Needed: the upper half of the dark left thigh body in a life-size display figure, three a year. White panels screw onto it; a 25 mm steel tube through it carries the load.

Datum: tube axis and the joint with the lower half. Angles run from the front, outward positive.

- The lower half has two pegs, 7 mm across and 5 high, 45 mm inward and 45 outward of the axis. Their spacing can be 0.4 mm out either way.
- The tube ends at height 116. This end shows at the open hip.
- White skin, inward / outward / front / back: 73 / 71 / 77 / 67 mm at height 10; 75 / 76 / 80 / 74 at 90. Stay 4.5 mm under it.
- A 5 mm spring pin, 5.6 before fitting, enters the tube from the front at height 86.
- M4 panel threads, faces 3.9 mm under the skin: heights 20 and 109 at -61 and 103 degrees; 26 and 105 at -130 and 140.

The pegs set the main problem. Two round sockets with 0.1 mm of play a side would take up only 0.2 mm of spacing error, and 0.4 is possible. So the outer socket is round, 7.2 mm, and locates. The inner one is a slot, 7.2 x 8.4 mm, along the line of the pegs, and only sets the angle. Together they take up 0.8 mm either way. Both are 5.5 mm deep, so the pegs do not bottom.

The piece is printed in tough black resin with 2.2 mm walls, since the tube takes the load. A 4 mm web closes the top, where it shows at the hip. A ribbed sleeve bored 25.3 mm leaves room for glue on the tube. At height 86 a guide bored 6.2 mm leads the pin in from the front. Eight bosses take bonded M4 inserts for the panels.

CAD program (build123d, mm):

```python
"""Thigh upper core left, about the tube's axis: +x is outward and -y the front.

z runs from the floor, so the joint with the lower half, height 0 in the brief, is at z = 700.
"""

import math
from collections import namedtuple
from functools import cache
from itertools import pairwise
from build123d import *

KNEE_Z, HIP_Z = 495, 879
LEFT = 1
SHELL = 3
CORE_GAP = 1.5
CORE_WALL = 2.2
CORE = SHELL + CORE_GAP  # depths under the white skin
ROOM = CORE + CORE_WALL
PAD_DEEP = 3.9
BOSS_D, BOSS_L, INSERT_D, INSERT_L, INSERT_LEDGE_D, MELT_ROOM = 11, 8, 5, 6, 4.2, 1.5
LEAD_IN = 0.5
PRINT_PLAY = 0.3
FAR = 400
LIMB_GAP = 63  # from the knee or hip axis to the end of the limb
CROSS_PIN_IN = 30
CROSS_PIN_WAY = 6.2  # passes the ISO 8752 pin as bought, 5.6 across
TUBE_D = 25
WEB = 4
THIGH_BOTTOM = KNEE_Z + LIMB_GAP
THIGH_TOP = HIP_Z - LIMB_GAP
FOOT = ((2, -49, 49, -178, 62, -110, 3.0, 2.5), (28, -48, 48, -177, 64, -108, 3.0, 2.5), (44, -47, 47, -171, 64, -100, 3.0, 2.5),
        (54, -44, 44, -150, 63, -75, 2.8, 2.6), (64, -43, 43, -118, 62, -45, 2.6, 2.6), (77, -41, 41, -86, 60, -22, 2.4, 2.5),
        (98, -37, 37, -60, 50, -12, 2.3, 2.3), (112, -35, 35, -54, 37, -10, 2.2, 2.2), (130, -35, 35, -54, 33, -10, 2.2, 2.2))
SHIN = ((108, -35, 35, -54, 32, -10, 2.2, 2.2), (195, -38, 38, -55, 46, -10, 2.2, 2.6), (265, -44, 44, -57, 63, -7, 2.2, 2.8),
        (330, -49, 49, -60, 72, -6, 2.2, 2.8), (378, -50, 50, -61, 65, -7, 2.2, 2.6), (440, -47, 47, -59, 39, -10, 2.2, 2.1))
THIGH = ((544, -70, 59, -70, 58, -4, 2.2, 2.3), (630, -72, 66, -75, 62, -3, 2.2, 2.4), (710, -73, 71, -77, 67, -2, 2.3, 2.5),
         (790, -75, 76, -80, 74, 0, 2.3, 2.5), (862, -77, 80, -81, 80, 2, 2.2, 2.3))
SHIN_SEAM_Z = 274
KNEE_SCOOP = ((12, 540), [(24, 572), (45, 594), (95, 612)], (95, 540))  # room for the calf
TORSO = ((1000, -146, 146, -119, 106, 10, 2.3, 3.4), (1030, -156, 156, -128, 111, 10, 2.3, 3.6), (1065, -159, 159, -130, 112, 10, 2.3, 3.6),
         (1140, -154, 154, -132, 111, 14, 2.3, 3.7), (1240, -153, 153, -132, 112, 14, 2.3, 3.7), (1310, -158, 158, -133, 113, 10, 2.7, 3.4),
         (1385, -162, 162, -132, 113, 8, 2.8, 3.0), (1425, -166, 166, -125, 112, 10, 2.6, 2.7), (1462, -186, 186, -113, 108, 15, 2.15, 2.3),
         (1497, -208, 208, -96, 101, 18, 2.05, 2.1), (1526, -206, 206, -77, 89, 20, 2.0, 2.0), (1547, -184, 184, -66, 80, 25, 1.95, 2.1),
         (1564, -140, 140, -57, 72, 26, 1.8, 2.1), (1574, -88, 88, -53, 67, 20, 1.8, 2.1), (1587, -63, 63, -51, 63, 14, 1.9, 2.1),
         (1608, -53, 53, -53, 57, 6, 2.0, 2.0))
GLUE_GAP = 0.1
HEAD = ((1594, -55, 55, -56, 60, 4, 2.0, 2.2), (1606, -55, 55, -66, 60, 4, 1.8, 2.2), (1614, -55, 55, -98, 60, 2, 1.6, 2.2),
        (1628, -55, 55, -110, 60, -6, 1.7, 2.2), (1650, -57, 57, -116, 59, -20, 2.1, 2.3), (1688, -62, 62, -119, 60, -32, 2.7, 2.4),
        (1728, -64, 64, -118, 60, -38, 2.9, 2.3), (1765, -62, 62, -119, 55, -40, 2.7, 2.0), (1796, -57, 57, -115, 46, -38, 2.4, 2.0),
        (1820, -49, 49, -100, 35, -33, 2.2, 2.1), (1836, -35, 35, -76, 17, -30, 2.0, 2.0), (1845, -20, 20, -55, -4, -30, 2.0, 2.0),
        (1848, -5, 5, -36, -24, -30, 2.0, 2.0))
UPPER_ARM = ((-240, -35, 35, -38, 38, 0, 2.1, 2.1), (-150, -36, 36, -39, 39, 0, 2.1, 2.1), (-60, -36, 36, -39, 39, 0, 2.1, 2.1),
             (36, -34, 34, -37, 37, 0, 2.1, 2.1))
FOREARM = ((-248, -22, 22, -23, 23, 0, 2.0, 2.0), (-200, -25, 25, -27, 27, 0, 2.0, 2.0), (-130, -32, 32, -35, 34, 0, 2.0, 2.0),
           (-65, -35, 35, -39, 35, 0, 2.0, 2.0), (4, -33, 33, -35, 33, 0, 2.0, 2.0))
PALM = ((-98, -10, 9, -35, 35, 0, 6.0, 6.0), (-78, -11, 10, -37, 37, 0, 5.0, 5.0), (-52, -15, 13, -38, 36, 0, 3.0, 3.0),
        (-30, -16, 15, -31, 29, 0, 2.4, 2.4), (-10, -16, 16, -19, 19, 0, 2.0, 2.0))
CORE_SEAM = {"Foot": Plane.XZ.offset(60), "Shin": Plane.XY.offset(SHIN_SEAM_Z), "Thigh": Plane.XY.offset(700), "Head": Plane.XY.offset(1729),
             "Arm": Plane.XY.offset(-108), "Forearm": Plane.XY.offset(-100)}
SEAM_SPIGOT_D, SEAM_SPIGOT_L = {"Arm": 54, "Forearm": 50}, 10  # no tube runs through these two
SEAM_PEGS = {"Foot": ((-36.5, 22), (36.5, 22)), "Shin": ((-26, 0), (26, 0)), "Thigh": ((-45, 0), (45, 0)), "Head": ((0, -107), (0, 49)),
             **{name: ((0, -d / 2),) for name, d in SEAM_SPIGOT_D.items()}}
PEG_D, PEG_L, PEG_BOSS_D, PEG_BOSS_L = 7, 5, 11, 7
PEG_FLOAT = 0.6  # of two pegs, one locates in a round socket and one clocks in a slot, this much longer each way for shrinkage


def around(angle, *heights):
    return [((0, 0, z), (math.sin(math.radians(angle)), -math.cos(math.radians(angle)), 0)) for z in heights]


def in_front(*places):
    return [((x, 0, z), (0, -1, 0)) for x, z in places]


def behind(*places):
    return [((x, 0, z), (0, 1, 0)) for x, z in places]


def at_side(*places, side=LEFT):
    return [((0, y, z), (side, 0, 0)) for y, z in places]


def on_top(*places):
    return [((x, y, 0), (0, 0, 1)) for x, y in places]


def both(rays):
    return rays + [((-x, y, z), (-u, v, w)) for (x, y, z), (u, v, w) in rays]


Panel = namedtuple("Panel", "form way screws")  # way: where it comes from
PANELS = {
    "Foot cover": Panel(FOOT, (0, 0, 1), both(at_side((10, 34), (-96, 29)))),
    "Shin upper shell": Panel(SHIN, (0, -1, 0.6), both(around(32, 318))),
    "Shin lower shell": Panel(SHIN, (0, -1, 0), both(around(22, 258))),
    "Thigh band": Panel(THIGH, (0, 0, -1), around(135, 684) + around(-140, 684)),
    "Thigh front shell": Panel(THIGH, (0.37, -0.93, 0), around(-61, 809, 720) + around(103, 809, 720)),
    "Thigh rear shell": Panel(THIGH, (-0.37, 0.93, 0), around(140, 805, 726) + around(-130, 805, 726)),
    "Thigh inner shell": Panel(THIGH, (-1, 0.2, 0), around(-35, 644, 565) + around(-150, 636)),
    "Thigh outer shell": Panel(THIGH, (0.86, 0.5, 0), around(68, 644, 565) + around(155, 636)),
    "Abdomen panel": Panel(TORSO, (0, -1, 0), both(in_front((32, 1258), (53, 1143), (54, 1043)))),
    "Lumbar panel": Panel(TORSO, (0, 1, 0), both(behind((48, 1294), (48, 1046)))),
    "Abdomen side panel": Panel(TORSO, (0.6, -0.8, 0), in_front((57, 1279), (77, 1029)) + at_side((-38, 1220), (-40, 1066))),
    "Flank lower panel": Panel(TORSO, (0.7, 0.7, 0), at_side((8, 1085), (62, 1072), (62, 1086)) + behind((75, 1178))),
    "Flank upper panel": Panel(TORSO, (0.7, 0.7, 0), at_side((58, 1286)) + behind((75, 1202))),
    "Chest lower panel": Panel(TORSO, (0.7, -0.7, 0), in_front((14, 1376), (14, 1321)) + at_side((4, 1356), (-34, 1248))),
    "Chest upper panel": Panel(TORSO, (0.6, -0.8, 0.1), in_front((15, 1397), (18, 1494), (141, 1497)) + at_side((-16, 1395))),
    "Collar panel": Panel(TORSO, (0, -0.6, 0.8), in_front((14, 1528), (139, 1526)) + on_top((127, 4))),
    "Back lower panel": Panel(TORSO, (0.3, 0.95, 0), behind((16, 1348), (128, 1348))),
    "Back upper panel": Panel(TORSO, (0.3, 0.8, 0.5), behind((72, 1397), (16, 1520), (134, 1510))),
    "Shoulder cap": Panel(TORSO, (0.5, 0, 0.85), at_side((-39, 1470), (75, 1480)) + on_top((184, 8), (162, 26))),
    "Face mask": Panel(HEAD, (0, -1, 0), both(at_side((-76, 1716)))),
    "Crown panel": Panel(HEAD, (0, 0, 1), both(on_top((16, 8)))),
    "Skull panel": Panel(HEAD, (1, 0.1, 0), at_side((-57, 1778), (3, 1671)) + behind((16, 1760))),
    "Jaw panel": Panel(HEAD, (1, 0, 0), at_side((-54, 1648), (-20, 1698), (-57, 1710))),
    "Arm front shell": Panel(UPPER_ARM, (-0.41, -0.91, 0), around(-20, -90, -161) + around(-90, -130)),
    "Arm rear shell": Panel(UPPER_ARM, (0.41, 0.91, 0), around(78, -148) + around(104, -156) + around(190, -84, -155)),
    "Forearm outer shell": Panel(FOREARM, (0.5, 0.87, 0), around(85, -35, -188) + around(222, -125)),
    "Forearm inner shell": Panel(FOREARM, (-0.5, -0.87, 0), around(-12, -53) + around(0, -194)),
}


def eased(rows, step):
    """Rows at even steps along the surface, on curves that pass through the given rows without overshoot."""
    spans = [math.hypot(b[0] - a[0], max(abs(v - u) for u, v in zip(a[1:5], b[1:5]))) for a, b in pairwise(rows)]
    rates = [[(v - u) / h for u, v in zip(a, b)] for (a, b), h in zip(pairwise(rows), spans)]
    slopes = [rates[0], *([2 * p * q / (p + q) if p * q > 0 else 0 for p, q in zip(a, b)] for a, b in pairwise(rates)), rates[-1]]
    count, out = max(round(sum(spans) / step), 12), []
    for i in range(count + 1):
        s, k = i * sum(spans) / count, 0
        while k < len(spans) - 1 and s > spans[k]:
            s, k = s - spans[k], k + 1
        t, h = s / spans[k], spans[k]
        out.append([(1 + 2 * t) * (1 - t) ** 2 * a + t * (1 - t) ** 2 * h * p + t * t * (3 - 2 * t) * b + t * t * (t - 1) * h * q
                    for a, b, p, q in zip(rows[k], rows[k + 1], slopes[k], slopes[k + 1])])
    for _ in range(2):
        out = [out[0], *([(p + 2 * q + r) / 4 for p, q, r in zip(*three)] for three in zip(out, out[1:], out[2:])), out[-1]]
    return out


def ring(row, angles):
    """Points round one row; angles count from the front toward +x."""
    z, x0, x1, front, back, widest, n_front, n_back = row
    points = []
    for angle in angles:
        s, c = math.sin(math.radians(angle)), math.cos(math.radians(angle))
        depth, n = (widest - front, n_front) if c > 0 else (back - widest, n_back)
        size = (abs(s) ** n + abs(c) ** n) ** (-1 / n)
        points.append(Vector((x0 + x1) / 2 + (x1 - x0) / 2 * s * size, widest - depth * c * size, z))
    return points


def lofted(rings, within=0.04):
    wall = Face.make_surface_from_array_of_points([[*points, points[0]] for points in rings], tol=within, min_deg=3, max_deg=3)
    return Solid(Shell([wall, *(Face(Wire([rim])) for rim in wall.edges() if rim.is_closed)]))


@cache
def form(rows, inset=0):
    """The smooth solid through the rows, or the one that lies inset under its skin."""
    step, count = {TORSO: (10, 48), HEAD: (7, 36), FOOT: (6, 40), PALM: (7, 40)}.get(rows, (20, 24))
    rings = [ring(row, [180 + 360 * k / count for k in range(count)]) for row in eased(rows, step)]
    moved = []
    for i, points in enumerate(rings):
        below, above = rings[max(i - 1, 0)], rings[min(i + 1, len(rings) - 1)]
        moved.append([p - (points[(k + 1) % count] - points[k - 1]).cross(above[k] - below[k]).normalized() * inset for k, p in enumerate(points)])
    for end in (0, -1):
        level = sum(p.Z for p in moved[end]) / count
        moved[end] = [Vector(p.X, p.Y, level) for p in moved[end]]
    return lofted(moved)


def outline(points, corner=0):
    edges, last = [], points[0]
    for item in (*points[1:], points[0]):
        if isinstance(item, list):
            edges.append(Edge.make_spline([Vector(p) for p in (last, *item)]))
        elif item != last:
            edges.append(Edge.make_line(last, item))
        last = item[-1] if isinstance(item, list) else item
    shape = Face(Wire(edges))
    return shape.fillet_2d(corner, shape.vertices()) if corner else shape


def seen_from(angle, points, start=0, corner=0):
    """All that lies within an outline as seen from that angle (0: x and z from the front; 90: y and z from the left), from start outward."""
    s, c = math.sin(math.radians(angle)), math.cos(math.radians(angle))
    view = Plane((0, 0, 0), x_dir=(c, s, 0), z_dir=(s, -c, 0)).offset(start)
    return Solid.extrude(view * outline(points, corner), view.z_dir * (FAR - start))


def block(x=(-FAR, FAR), y=(-FAR, FAR), z=(-FAR, 5 * FAR)):
    return Solid.make_box(x[1] - x[0], y[1] - y[0], z[1] - z[0], Plane((x[0], y[0], z[0])))


def rod(plane, d, start, end):
    return Solid.make_cylinder(d / 2, end - start, plane.offset(start))


def turned(points):
    """A solid of revolution about z from (radius, z) points."""
    return Solid.revolve(Face(Wire.make_polygon([(r, 0, z) for r, z in points])), 360, Axis.Z)


def other_hand(spot):
    return Plane((-spot.origin.X, spot.origin.Y, spot.origin.Z), z_dir=(-spot.z_dir.X, spot.z_dir.Y, spot.z_dir.Z))


def on_skin(rows, rays):
    """A plane where each ray leaves a form, its z pointing outward."""
    wall, found = form(rows).faces().filter_by(GeomType.BSPLINE)[0], []
    for origin, way in rays:
        point, normal = max(wall.find_intersection_points(Axis(origin, way)), key=lambda hit: hit[0].dot(Vector(way)))
        found.append(Plane(point, z_dir=normal * math.copysign(1, normal.dot(Vector(way)))))
    return found


@cache
def spots(panel):
    return on_skin(PANELS[panel].form, PANELS[panel].screws)


def spots_of(*panels, side=LEFT):
    return [spot if side == LEFT else other_hand(spot) for panel in panels for spot in spots(panel)]


def keep(*regions):
    for region in regions:
        add(region, mode=Mode.INTERSECT)


def remove(*tools):
    add([lump for tool in tools for lump in tool.solids()], mode=Mode.SUBTRACT)


def insert_bosses(places, glue_gap=0):
    """A hole with a lead-in for each insert: with a ledge where it is bonded, and blind where it is melted in."""
    r, floor = (INSERT_D + glue_gap) / 2, -PAD_DEEP - INSERT_L - (0 if glue_gap else MELT_ROOM)
    end = floor + INSERT_L - BOSS_L
    below = ((0, end), (INSERT_LEDGE_D / 2, end), (INSERT_LEDGE_D / 2, floor)) if glue_gap else ((0, floor),)
    hole = turned((*below, (r, floor), (r, -PAD_DEEP - PRINT_PLAY), (r + 2 * PRINT_PLAY, PRINT_PLAY - PAD_DEEP), (r + 2 * PRINT_PLAY, 0), (0, 0)))
    add([rod(spot, BOSS_D, end, -PAD_DEEP) for spot in places])
    remove(*(spot * hole for spot in places))


def pegs(seam, places, long=PEG_L):
    """Pegs that stand on a seam and locate what is glued onto it."""
    r = PEG_D / 2
    add([seam.location * Pos(at) * turned(((0, 0), (r, 0), (r, long - LEAD_IN), (r - LEAD_IN, long), (0, long))) for at in places])


def peg_rods(seam, places, d, start, end):
    return [seam.location * Pos(at) * rod(Plane.XY, d, start, end) for at in places]


def peg_slot(seam, places, wide, high):
    """An oblong round the first of two pegs, along the line between them."""
    way = Vector(places[1]) - Vector(places[0])
    with BuildPart(mode=Mode.PRIVATE) as slot:
        with BuildSketch(seam):
            with Locations(places[0]):
                SlotCenterToCenter(2 * PEG_FLOAT, wide, rotation=math.degrees(math.atan2(way.Y, way.X)))
        extrude(amount=high)
    return slot.part


def core_section(name, whole, which):
    """What lies on one side of a core's seam; the pegs, and a spigot if it has one, stand on the lower section."""
    seam, places = CORE_SEAM[name], SEAM_PEGS[name]
    with BuildPart() as piece:
        add(whole)
        if name not in SEAM_SPIGOT_D:
            add(peg_rods(seam, places, PEG_BOSS_D, -PEG_BOSS_L, PEG_BOSS_L))
        split(bisect_by=seam, keep=which)
        if name in SEAM_SPIGOT_D and which == Keep.TOP:
            remove(rod(seam, SEAM_SPIGOT_D[name] + 2 * GLUE_GAP, 0, SEAM_SPIGOT_L + GLUE_GAP))
        elif name in SEAM_SPIGOT_D:
            add(whole & rod(seam, SEAM_SPIGOT_D[name], 0, SEAM_SPIGOT_L))
        socket_d, socket_l = PEG_D + 2 * GLUE_GAP, PEG_L + LEAD_IN
        if which == Keep.TOP and len(places) == 2:
            add(peg_slot(seam, places, PEG_BOSS_D, PEG_BOSS_L))
            remove(peg_slot(seam, places, socket_d, socket_l), *peg_rods(seam, places[1:], socket_d, 0, socket_l))
        elif which == Keep.TOP:
            remove(*peg_rods(seam, places, socket_d, 0, socket_l))
        else:
            pegs(seam, places)
    return piece.part


def limb_core(rows, low, high, pins, *bosses):
    """A hollow limb on its tube: wall, top web, a sleeve between two ribs, and a guide from wall to wall for each cross pin and its punch."""
    sleeve_d = TUBE_D + PRINT_PLAY + 2 * CORE_WALL
    across = [Plane((0, 0, z), z_dir=(0, -1, 0)) for z in pins]
    add(form(rows, CORE))
    keep(block(z=(low, high)))
    room = form(rows, ROOM) - block(z=(high - WEB, high + FAR))
    for kept in (rod(Plane.XY, sleeve_d, 0, high), block(y=(-CORE_WALL / 2, CORE_WALL / 2)),
                 *(rod(way, BOSS_D, -FAR, FAR) for way in across), *bosses):
        room = Compound(room.solids()) - kept
    remove(room)
    remove(rod(Plane.XY, TUBE_D + PRINT_PLAY, 0, high))
    for way in across:
        remove(rod(way, CROSS_PIN_WAY, -FAR, FAR))


THIGH_PANELS = ("Thigh band", "Thigh front shell", "Thigh rear shell", "Thigh inner shell", "Thigh outer shell")


@cache
def thigh_core():
    with BuildPart() as core:
        limb_core(THIGH, THIGH_BOTTOM, THIGH_TOP, [THIGH_BOTTOM + CROSS_PIN_IN, THIGH_TOP - CROSS_PIN_IN])
        remove(seen_from(90, KNEE_SCOOP, -FAR))
        insert_bosses(spots_of(*THIGH_PANELS), GLUE_GAP)
    return core.part


@cache
def make_thigh_upper_core_left():
    return core_section("Thigh", thigh_core(), Keep.TOP)


result = make_thigh_upper_core_left()
```
